Background: a large diesel's silencer lies half sunk in the roof of a tracked machine. This pipe takes the gas from its rear end to the open air. Ten are needed a year.

Requirements:
- Joins the silencer's flat rear face, 250 in diameter, at a port of 106 bore. The port's centre is 61 above the roof; take it as the datum.
- A heat shield over the silencer overhangs that face by 30.
- The roof goes on for 600 behind the face, and nothing may stick out beyond it.
- Gas must leave rearward, outboard and upward, not along the roof.
- Exhaust heat, rain, vibration and washing; no paint that burns off.

Hot gas and rain together rule out painted mild steel, so the pipe is stainless 304, 114.3 x 4. Its bore of 106.3 matches the port without a step. The outside clears the roof by 61 - 57 = 4, so the pipe can be welded to the end face as it stands.

One mandrel bend does the work. A straight of 60 comes first, which carries the bend past the shield's 30 overhang. Then the pipe turns 50 degrees on a radius of 230, twice its diameter, which a mandrel bends without flattening it. A last straight of 60 steers the gas.

The bend lies in one plane. Turning the pipe about its first straight before welding sets how far the outlet looks outboard and how far up. The pipe is turned until the plane of its bend stands 31 degrees up from the roof, which lifts the outlet itself by 23, and the drain hole is drilled for that turn. It reaches about 320 behind the silencer, well inside the roof's 600.

The mouth looks upward, and rain that falls in runs back down the bend; without a drain it would go through the port into the silencer. So a drain hole of 8 goes through the lowest point of the first straight, 45 behind the face, where it is clear of the shield and ahead of the bend. The roof falls 8 degrees outboard, so a hole square to it would lie 53 x sin 8 = 7 beside the lowest line, and miss the trickle; this one is plumb below the pipe's axis. The mouth rises 17 degrees from level, and in rain of 50 an hour it catches about 0.13 litre an hour, which the hole passes easily.

The hole is drilled before welding, as only 4 is left under the pipe. It has 0.6% of the bore's area, and the little gas that leaves by it will soot the roof there. The machine should be parked level: if it leans more than 4 degrees to a side, the trickle can pass beside the hole.

CAD program (build123d, mm):

```python
"""Tail pipe. The origin is the port's centre, and z points rearward, not up.
It bends toward x, which on the machine points outboard and 31 degrees up from the roof."""

from build123d import *

TAIL_PIPE = 114.3
PIPE_WALL = 4
TAIL_RUN = (60, 230, 50, 60)  # straight, radius, angle, straight
DRAIN_D, DRAIN_Z = 8, 45  # lets rain out ahead of the port
DRAIN_TURN = 90 + 31 - 8  # from x toward y, to plumb down on the machine: the roof falls 8 degrees outboard
diameter = TAIL_PIPE
run = TAIL_RUN

first, radius, angle, last = run
with BuildPart() as tube:
    with BuildLine(Plane.XZ):
        Line((0, 0), (0, first))
        bend = JernArc((0, first), (0, 1), radius, -angle)
        Line(bend @ 1, bend @ 1 + (bend % 1) * last)
    with BuildSketch():
        Circle(diameter / 2)
        Circle(diameter / 2 - PIPE_WALL, mode=Mode.SUBTRACT)
    sweep()
    with Locations(Plane((0, 0, DRAIN_Z), z_dir=Vector(1, 0, 0).rotate(Axis.Z, DRAIN_TURN))):
        Cylinder(DRAIN_D / 2, diameter, align=(Align.CENTER, Align.CENTER, Align.MIN), mode=Mode.SUBTRACT)  # through the lower wall only

result = tube.part
```
